This is the thumb knob of the on/off switch on an underwater pool cleaner. It slides in a bed in the casing and moves a magnet holder underneath. Heights are from the bed's floor.
- Bed: 33.6 mm long and 13.6 mm wide at the floor, with round ends. The casing slopes, so the bed is about 7.6 mm deep at its "off" end and 2.6 mm at its "on" end. Travel is 6 mm, and the slot's ends are the stops.
- Slot through the floor: 6.3 mm wide, 12 mm long; the floor is 2.2 mm thick.
- Magnet holder: a 6.1 mm bore with a flat 2.35 mm from its axis over the lowest 3.4 mm. The holder's seat lies 7 mm below the floor, and a 2.9 × 9.5 mm thread-forming screw comes up through its 2 mm plate.
- The holder must not turn on the knob.
- A detent takes about 5 N to pass, with a wet thumb.
- Chlorinated water and full sun.
- 40,000 a year.

The knob has to fill its bed less the travel, so it is 27 × 13 mm with round ends. That leaves 0.3 mm of play at each end and side. I mould it in ASA, which stands sun and pool water.

It is 7 mm high with its top edge rounded by 2 mm. That alone serves to switch off, but not to switch on: the end to push from then lies about 0.6 mm below the casing, and on a smooth top a wet thumb slips before it overcomes 5 N. So the thumb pushes against a ridge across the top, 2 mm high, 1.5 mm thick and 8 mm long, with its edges rounded by 0.4 mm. It stands 6 mm from the middle towards "on", where the casing lies about 2 mm below the knob's top even when the switch is off. Underneath, the knob is hollowed to 2 mm walls, so that the face does not sink, save for a likely faint mark over the stem, whose wall round the screw's hole is nearly 2 mm thick too.

The stem is in one piece with the knob. It is 6 mm across at the sole, tapers by 0.6° a side for the mould, and has about 0.3 mm of play in the slot. It ends 7 mm down, on the holder's seat. A flat 2.3 mm from the axis over the last 3.5 mm keys the holder. The hole for the screw is 11.5 mm deep, so the screw's 7.5 mm of grip never reaches its end.

The part in build123d (millimetres):

```python
"""Slider. The knob of the switch; its origin is the middle of its sole."""

import math
from build123d import *

FINE_DRAFT = 0.6  # on deep walls, ribs and seats
SMALL, MEDIUM, LARGE = 2.9, 3.5, 4.2  # thread-forming screws
PILOT = {SMALL: 2.3, MEDIUM: 2.8, LARGE: 3.3}
SLIDER_L = 27
SLIDER_W = 13
STEM_D = 6


def slope(degrees):
    return math.tan(math.radians(degrees))


def post(d, foot, tip, at=(0, 0), draft=FINE_DRAFT):
    """A round boss or core pin along z, d across at its foot and narrowing to its tip."""
    plane = Plane((*at, foot), z_dir=(0, 0, tip - foot), x_dir=(1, 0, 0))
    h = abs(tip - foot)
    return Solid.make_cone(d / 2, d / 2 - h * slope(draft), h, plane) if draft else Solid.make_cylinder(d / 2, h, plane)


def pilot(size, mouth, end, at=(0, 0), pin=post):
    """The cored hole for a thread-forming screw."""
    return pin(PILOT[size] + 0.12, mouth, end, at, FINE_DRAFT)


def outline(points, plane=Plane.XY):
    """A face through corners (u, v) or (u, v, radius)."""
    face = Face(Wire.make_polygon([p[:2] for p in points]))
    for u, v, r in (p for p in points if len(p) > 2 and p[2]):
        face = face.fillet_2d(r, [face.vertices().sort_by_distance((u, v, 0))[0]])
    return plane * face


def level(z):
    return Plane.XY.offset(z)


def skin(*faces, ruled=True):
    return Solid.make_loft([f.outer_wire() for f in faces], ruled)


def block(x0, x1, y0, y1, foot, tip, r=0, draft=FINE_DRAFT):
    """A rib, pad or pocket along z, with these sizes at its foot and narrowing to its tip."""
    return skin(*(outline([(x0 + e, y0 + e, q), (x1 - e, y0 + e, q), (x1 - e, y1 - e, q), (x0 + e, y1 - e, q)], level(z))
                  for z, e in ((foot, 0), (tip, abs(tip - foot) * slope(draft))) for q in [max(r - e, 0.3) if r else 0]))


def box(x0, x1, y0, y1, z0, z1):
    return Solid.make_box(abs(x1 - x0), abs(y1 - y0), abs(z1 - z0), Plane((min(x0, x1), min(y0, y1), min(z0, z1))))


x, y = SLIDER_L / 2, SLIDER_W / 2
with BuildPart() as slider:
    add(block(-x, x, -y, y, 0, 7, y - 0.3, 3))
    fillet(slider.faces().sort_by(Axis.Z)[-1].edges(), 2)
    add(block(5.25, 6.75, -4, 4, 6, 9, 0.6))  # ridge that the thumb pushes towards "on"
    fillet(slider.faces().sort_by(Axis.Z)[-1].edges(), 0.4)
    add(block(2 - x, x - 2, 2 - y, y - 2, 0, 5, y - 2.3, 3), mode=Mode.SUBTRACT)
    add(post(STEM_D + 0.12, 6, -7))
    add([box(2.3, 5, -5, 5, -8, -3.5), pilot(SMALL, -7, 4.5)], mode=Mode.SUBTRACT)

result = slider.part
```
